Coolant and oil must stay out of the joint where a servo motor's power-cable elbow stands on its flat housing. All on one centre, the elbow has a 40 mm square foot, M3 screws at the corners of a 32 mm square, and a bare metal rim of 32 mm outside diameter that touches the housing to earth the elbow and holds the rest of the foot 0.85 mm above it. The seal fills that gap at about 100 °C, and 3,000 are needed a year.

The rim fixes the gap, so the screws can't over-tighten the seal, and its free thickness alone sets the squeeze. A 1 mm sheet in a 0.85 mm gap is pressed by 15 %. Ordinary sheet can be 0.2 mm thinner and would then not even fill the gap, so it must be ordered to 1 ± 0.1 mm, which is pressed by 6 to 23 %.

FKM rubber withstands oil and coolant at 100 °C. The shape is flat, so a steel-rule die cuts it from sheet.

The bore is 33 mm, which leaves 0.5 mm round the rim. Rubber caught under the rim would break the earth contact. The outside is 42 mm square with 5 mm corners and shows 1 mm past the foot on each side, so a gasket that sits slightly off still seals under the whole foot.

Four 3.4 mm holes on the 32 mm square pass the screws. Between each of them and the bore 4.4 mm of rubber remains, so water that creeps down a screw still meets a seal.

The model, in FreeCAD:

```python
"""Elbow gasket."""

import FreeCAD as App
import Part
from FreeCAD import Vector

CLEAR = {2.5: 2.9, 3: 3.4, 5: 5.5, 8: 9}  # clearance holes
GASKET_T = 1
ELBOW_BASE = 40
ELBOW_PITCH = 32
ELBOW_RIM_D = 32  # stands inside the gasket, bare metal on bare metal: it earths the elbow and limits the squeeze


def make_gasket(side, corner, bore, pitch, hole):
    plate = Part.makeBox(side, side, GASKET_T, Vector(-side / 2, -side / 2, 0))
    upright = [e for e in plate.Edges if abs(e.CenterOfMass.z - GASKET_T / 2) < 1e-6]
    plate = plate.makeFillet(corner, upright)

    holes = [Part.makeCylinder(bore / 2, GASKET_T)]
    for x in (-pitch / 2, pitch / 2):
        for y in (-pitch / 2, pitch / 2):
            holes.append(Part.makeCylinder(hole / 2, GASKET_T, Vector(x, y, 0)))
    return plate.cut(holes)


ELBOW_GASKET = (ELBOW_BASE + 2, 5, ELBOW_RIM_D + 1, ELBOW_PITCH, CLEAR[3])

result = make_gasket(*ELBOW_GASKET)
Part.show(result)
```
